Where the leads leave a propeller motor, something soft has to grip them so that vibration and a tug on the plugs don't reach the joints inside. Three leads of 6.3 mm lie side by side, 7 mm apart, with the middle one at the centre of a rectangular gap 28 mm wide and 8.4 mm high. Two sensor wires of 0.9 mm run together 12 mm to one side of that centre. One wide face of the gap has a round-ended groove, 18 × 3 mm and 1 mm deep, lying across the leads; the opposite face is a clamp that closes by screws. It sees rain, -20 °C and a warm motor. We need 1,200 a year.

The gap has a fixed height, so the grip has to come from the rubber. The block is 10 mm high when free and the clamp squeezes it by 1.6 mm onto the leads. Silicone stays soft at -20 °C and bears the motor's warmth.

Three 6.3 mm holes match the leads and leave 0.7 mm of rubber between them. One 2 mm hole takes both sensor wires. The block is 28 mm wide to fill the gap and 5 mm long.

A rib of 18 × 3 × 1 mm fills the groove, so a pull on the leads can't drag the block out of the gap. The leads themselves are held in the block by friction alone. The part is compression moulded, with the mould opening along the leads. It parts through the middle of the rib, so the rib isn't an undercut, and pins from both halves form the holes.

The part in CadQuery (millimetres):

```python
"""Grommet. Drawn free: clamp and base squeeze it onto the leads, which run along z."""

import cadquery as cq

PHASES = "UVW"
LEAD_D = 6.3
LEAD_PITCH = 7
SENSOR_Y = -12
SENSOR_HOLE = 2
GROMMET_L = 5
GROMMET_W = 28
GROMMET_H = 8.4
GROMMET_SQUEEZE, GROMMET_CORNER = 1.6, 1
RIB_L, RIB_W, RIB_H = 18, 3, 1  # keys the grommet to the base against a pull on the leads

grommet = (
    cq.Workplane("XY")
    .box(GROMMET_W, GROMMET_H + GROMMET_SQUEEZE, GROMMET_L, centered=(True, True, False))
    .edges("|Z")
    .fillet(GROMMET_CORNER)
    .faces(">Z")
    .workplane(origin=(0, 0, 0))
    .rarray(LEAD_PITCH, 1, len(PHASES), 1)
    .hole(LEAD_D)
    .pushPoints([(SENSOR_Y, 0)])
    .hole(SENSOR_HOLE)
)

rib = (
    cq.Workplane("XZ", origin=(0, (GROMMET_H + GROMMET_SQUEEZE) / 2, GROMMET_L / 2))
    .slot2D(RIB_L, RIB_W)
    .extrude(-RIB_H)
)

result = grommet.union(rib)
```
